Each outer wing panel of a light indoor drone needs a member that carries its lift inboard to the centre wing. Take x outboard from the joint along the panel's belly, and z up from it. The panel is tilted up 11° against the centre wing, whose own spar ends square there and is 1 mm thick. A belly skin fills z 0 to 0.5. The wing's upper surface above our piece drops from z 15.9 at the joint to 8.3 at x 295, where the tip piece begins.

Four ribs, each 1.5 mm thick, cross at x 26, 96, 107 and 200 and have to run on past it. A brace is glued to its rear face from the joint out to x 18.5 at the skin and x 21.4 at the upper surface. In a 3 g turn the panel lifts with 2.3 N, centred about 132 mm out. We make two aircraft a year, so four pieces.

Bending is greatest at the joint and fades towards the tip, which suits a strip that tapers with the wing. It is cut by laser from 1 mm spruce, the thickness of the spar it meets, so the brace meets both without a step.

It stands on the skin and reaches the upper surface: 15.4 mm deep at the root, 7.8 mm at x 295. The inner end is cut at 11°, so it closes against the square end of the centre spar.

The ribs pass through 1.7 mm notches in the lower edge, 2.1 mm deep. They are halved into the spar, so both pieces stay continuous. The notch at x 26 is the weakest place. About 12.6 mm of depth remains there, and the moment is 2.3 × 106 = 244 N mm, so the stress is 6 × 244 / 12.6² = 9 MPa. Spruce takes several times that.

CAD program (CadQuery, mm):

```python
"""Panel spar, drawn flat: x runs outboard from the joint, y is the height above the panel's belly (z in the brief), and z runs through the thickness."""

import math
import cadquery as cq

PANEL_SPAN = 298
DIHEDRAL = 11
SKIN, NOSE_R, EDGE_H = 0.5, 2.5, 1.52  # foam skins, leading edge, and the closing edge where skin and deck are glued together
SPAR_T = 1
FOAM_RIB_T = 1.5
PANEL_RIB_X = (26, 96, 200, 107)
NOTCH_H = 2
SLOT_PLAY = 0.2                        # room for glue in the laser-cut slots
BOW_T = 3


def sin(angle):
    return math.sin(math.radians(angle))


def cos(angle):
    return math.cos(math.radians(angle))


def tan(angle):
    return math.tan(math.radians(angle))


def polar(radius, angle):
    return cq.Vector(radius * cos(angle), radius * sin(angle))


class Foil:
    """A flat-bottomed section: a straight back, a crown, a straight ramp and a round nose."""

    def __init__(self, nose, tail, wedge, ramp, crown, spar=0):
        self.nose = nose
        self.tail = tail
        self.wedge = wedge
        self.ramp = ramp
        self.crown = crown
        self.spar = spar

    def centre(self):
        """The centre of the crown's arc."""
        nose = cq.Vector(self.nose - NOSE_R, NOSE_R)
        back, ramp = polar(1, 90 + self.wedge), polar(1, 90 - self.ramp)
        a = back.dot(cq.Vector(self.tail, EDGE_H)) - self.crown
        b = ramp.dot(nose) + NOSE_R - self.crown
        cross = back.x * ramp.y - back.y * ramp.x
        return cq.Vector((a * ramp.y - b * back.y) / cross, (b * back.x - a * ramp.x) / cross)

    def top(self, y):
        crown, radius = self.centre(), self.crown
        on_arc = min(max(y - crown.x, -radius * sin(self.wedge)), radius * sin(self.ramp))
        beyond = y - crown.x - on_arc
        return crown.y + math.sqrt(radius ** 2 - on_arc ** 2) + beyond * (tan(self.wedge) if beyond < 0 else -tan(self.ramp))


ROOT = Foil(nose=72, tail=-102, wedge=8, ramp=20, crown=80)
TIP = Foil(nose=43, tail=-57, wedge=8, ramp=20, crown=80, spar=-9)
SPAR_SWEEP = math.degrees(math.atan2(TIP.spar - ROOT.spar, PANEL_SPAN))


def foil_at(x):
    t = x / PANEL_SPAN
    return Foil(
        nose=ROOT.nose + (TIP.nose - ROOT.nose) * t,
        tail=ROOT.tail + (TIP.tail - ROOT.tail) * t,
        wedge=ROOT.wedge,
        ramp=ROOT.ramp,
        crown=ROOT.crown,
        spar=ROOT.spar + (TIP.spar - ROOT.spar) * t,
    )


PANEL_END = PANEL_SPAN - BOW_T


def mitre(z):
    """Where the outer panel meets the centre section, at height z."""
    return z * tan(DIHEDRAL)


def top(x):
    return x, foil_at(x).top(foil_at(x).spar)


height = ROOT.top(0)
spar = (
    cq.Workplane("XY")
    .polyline([(mitre(SKIN) + 0.03, SKIN), (PANEL_END, SKIN), top(PANEL_END), top(mitre(height) + 0.03)])
    .close()
    .extrude(SPAR_T)
    .pushPoints([(x / cos(SPAR_SWEEP), SKIN) for x in PANEL_RIB_X])
    .rect(FOAM_RIB_T + SLOT_PLAY, 2 * NOTCH_H + SLOT_PLAY)
    .cutBlind(SPAR_T)
)

result = spar
```
